- Closes the back of a network socket and holds eight wires while a 110 tool drives them into metal forks.
- Depths from the socket's face, heights and widths from its axis, in mm.
- Housing: collar 16.8 x 18.4 ends at 14.2; spigot 14.4 x 15.9 ends at 15.2. Four catches, 1.2 wide, lie 4 above and below the axis in channels 3.8 wide. They stand out to 7.8 and lock at 11.4.
- Board 13.2 x 15.6, rear face at 16.8, to be held forward without play; solder tails stand 0.5 behind it.
- Forks 2.6 x 0.5, tips at 23, at ±1.9 and ±5.1 across, ±6.6 high.
- Wires 22 to 24 AWG, paired left and right in each row.
- A cap per row: two teeth, 2.2 wide, 7.55 out, must lock at 20.15; its plate lies at 25.3.
- Loads: 150 N blow on any wire, 50 N cable pull.
- 1,000,000 yearly, V-0.

Snap hooks and hard blows in one piece point to polycarbonate, V-0, injection moulded. Four hooks, about 1.1 thick, reach forward over the catches. Slits free them back to depth 16.4, so each bends 0.45 over 5.15 of length: 1.5 × 1.1 × 0.45 / 5.15² = 2.8% strain, fine for one assembly. Their windows leave 0.15 past the catches, so they engage before the seam closes.

Four tapered ribs stand 0.05 into the board's place and crush as the seam shuts. They hold the board only while the seam stays shut, and a hard pull can open it by that slack, so freedom from play is to be tested.

Each row has five posts with slots 0.8 wide, whose floors at 20.7 stop the wire. The second and fourth posts are pointed and 0.5 longer, to part a pair. Pockets 0.6 across back the forks and widen by 1 degree toward the board, with a lead-in.

A round bump on each end post gives the cap's tooth its hold. The bumps, the small barbs behind them at 23.4 and the hooks need two side slides; the rest draws front to rear.

The model, in CadQuery:

```python
"""Rear block."""

from math import radians, tan
import cadquery as cq

draft = 0.5
gap, play, edge_r, corner_r = 0.1, 0.2, 0.25, 0.4
collar_w = 16.8
collar_h = 18.4
collar_y = 9.8
seam_y = 14.2
board_t = 1.6
board_y = 15.2
board_back = board_y + board_t
base_y = 17.6
plinth_w, plinth_h, plinth_y = 15.6, 5.6, 19.2
tower_w, tower_h, row_z, post_y, point_y, lead = 15.2, 4.2, 6.6, 24.7, 25.2, 0.6
slot_x, slot_w, slot_y = (-5.1, -1.9, 1.9, 5.1), 0.8, 20.7
bump_y, bump_r, bump_l, barb_y, barb_h, barb_l = 20.7, 0.45, 1.8, 23.4, 0.15, 2.8
hook_z, hook_w, hook_x, hook_y = 4, 3.6, 7.3, 10.2
catch_y = 11.4
catch_w = 1.2
catch_play = 0.15
slit_w = 1
hollow_h, hollow_y, seat_w, seat_h, ceiling_y, pad_y = 16.1, 16.4, 13.5, 15.9, 17.5, 18.7
crush, crush_x, crush_w, crush_l, crush_angle = 0.05, 3.5, 1, 0.7, 65
pocket_y, lead_angle = 23.4, 20
idc_t = 0.5
idc_w = 2.6
idc_at = dict(zip((1, 2, 7, 8, 3, 6, 4, 5), [(x, z) for z in (row_z, -row_z) for x in slot_x]))


def grow(length, angle=draft):
    return length * tan(radians(angle))


def drafted(w, h, small_y, big_y, places=((0, 0),), r=0, angle=draft):
    """Prisms of w x h at small_y, which widen toward big_y; places are (x, z)."""
    length, way = abs(big_y - small_y), 1 if big_y > small_y else -1
    end = (
        cq.Sketch()
        .push([(x, way * z) for x, z in places])
        .rect(w + 2 * grow(length, angle), h + 2 * grow(length, angle))
        .reset()
    )
    if r:
        end = end.vertices().fillet(r).reset()
    plane = cq.Plane(origin=(0, big_y, 0), xDir=(1, 0, 0), normal=(0, -way, 0))
    return cq.Workplane(plane).placeSketch(end).extrude(length, taper=angle)


def block_cores():
    """The block's rooms that open toward the board: the hollow, the board's seat between its crush ribs, and a pocket with a lead-in for each fork."""
    rib_h = ceiling_y - board_back + crush
    rib = (
        cq.Sketch()
        .push([(-crush_x, ceiling_y - rib_h / 2), (crush_x, ceiling_y - rib_h / 2)])
        .trapezoid(crush_w, rib_h, crush_angle, angle=180)
        .reset()
    )
    ribs = cq.Workplane("XY").placeSketch(rib).extrude(crush_l, both=True)
    lead_in = (
        cq.Sketch()
        .push([(ceiling_y + lead / 2, row_z), (ceiling_y + lead / 2, -row_z)])
        .trapezoid(idc_t + gap + 2 * grow(lead, lead_angle), lead, 90 - lead_angle, angle=-90)
        .reset()
    )
    seat = (
        drafted(seat_w, seat_h, ceiling_y, hollow_y, r=edge_r)
        .cut(ribs.translate((0, 0, seat_h / 2)))
        .cut(ribs.translate((0, 0, -seat_h / 2)))
        .union(cq.Workplane("YZ").placeSketch(lead_in).extrude(seat_w / 2 - gap, both=True))
    )
    return [drafted(2 * hook_x, hollow_h, hollow_y, collar_y, r=edge_r), seat,
            drafted(idc_w, idc_t + gap, pocket_y, ceiling_y, idc_at.values(), angle=2 * draft)]


def make_tower():
    """A row of five posts about z = 0; the second and fourth are pointed, to split a pair."""
    half, (inner, outer), mouth = tower_w / 2, slot_x[2:], slot_w / 2 + grow(post_y - slot_y)
    points = [(0, plinth_y), (half + lead, plinth_y), (half + lead, post_y - 2 * lead), (half - lead / 2, post_y), (outer + mouth + lead / 2, post_y), (outer + mouth, post_y - lead),
              (outer + slot_w / 2, slot_y), (outer - slot_w / 2, slot_y), (outer - mouth, point_y - 2 * lead), ((outer + inner + lead) / 2, point_y),
              ((outer + inner - lead) / 2, point_y), (inner + mouth, point_y - 2 * lead), (inner + slot_w / 2, slot_y), (inner - slot_w / 2, slot_y),
              (inner - mouth, post_y - lead), (inner - mouth - lead / 2, post_y), (0, post_y)]
    plan = (
        cq.Sketch()
        .polygon(points + points[:1])
        .vertices(cq.selectors.BoxSelector((gap, slot_y + gap, -1), (half, point_y + gap, 1)))
        .fillet(corner_r)
        .reset()
    )
    posts = cq.Workplane("XY").placeSketch(plan).extrude(tower_h, both=True).mirror("YZ", union=True)
    rounded = (
        cq.Workplane("XY")
        .box(2 * tower_w, point_y, tower_h + play, centered=(True, False, True))
        .edges("|X")
        .fillet(lead + gap)
    )
    # Catches for a stuffer cap
    barbs = (
        cq.Workplane("XY")
        .polyline([(half - lead, barb_y), (half + barb_h, barb_y), (half, post_y - lead), (half - lead, post_y - lead)])
        .close()
        .extrude(barb_l / 2, both=True)
        .mirror("YZ", union=True)
    )
    bumps = cq.Workplane("XY").pushPoints([(-half, bump_y), (half, bump_y)]).cylinder(bump_l, bump_r)
    return (
        drafted(tower_w, tower_h, point_y, plinth_y, r=corner_r)
        .intersect(posts)
        .intersect(rounded)
        .union(barbs)
        .union(bumps)
        .edges("%CIRCLE")
        .filter(lambda e: abs(e.radius() - bump_r) < 0.001)
        .fillet(edge_r)
    )


plinth_z = (collar_h - plinth_h) / 2 - gap
tower = make_tower()
block = (
    drafted(collar_w, collar_h - 2 * grow(base_y - seam_y), base_y, seam_y, r=corner_r)
    .faces(">Y")
    .edges()
    .fillet(edge_r)
    .union(drafted(plinth_w, plinth_h, plinth_y, hollow_y, [(0, plinth_z), (0, -plinth_z)], r=corner_r))
    .union(drafted(plinth_w - play, 2 * plinth_z, pad_y, hollow_y))  # the wall behind the board
    .union(tower.translate((0, 0, row_z)))
    .union(tower.translate((0, 0, -row_z)))
)

# Four hooks: two slits free each, and a window takes its catch
hooks = (
    cq.Workplane("XY", origin=(0, hook_y, 0))
    .pushPoints([(0, 0, hook_z), (0, 0, -hook_z)])
    .box(collar_w, hollow_y - hook_y, hook_w, centered=(True, False, True))
)
slits = (
    cq.Workplane("XY", origin=(0, collar_y, 0))
    .pushPoints([(0, 0, z + side * (hook_w + slit_w) / 2) for z in (hook_z, -hook_z) for side in (1, -1)])
    .box(2 * collar_w, hollow_y - collar_y, slit_w, centered=(True, False, True))
    .edges("|X")
    .fillet(corner_r)
)
windows = (
    cq.Workplane("XY", origin=(0, catch_y - catch_play, 0))
    .pushPoints([(0, 0, hook_z), (0, 0, -hook_z)])
    .box(2 * collar_w, seam_y - catch_y + catch_play + gap, catch_w + play, centered=(True, False, True))
    .edges("|X")
    .fillet(gap)
)
block = block.union(hooks).cut(slits).cut(windows)
for core in block_cores():
    block = block.cut(core)
block = block.faces("<Y").edges("|Z").chamfer(edge_r)

result = block
```
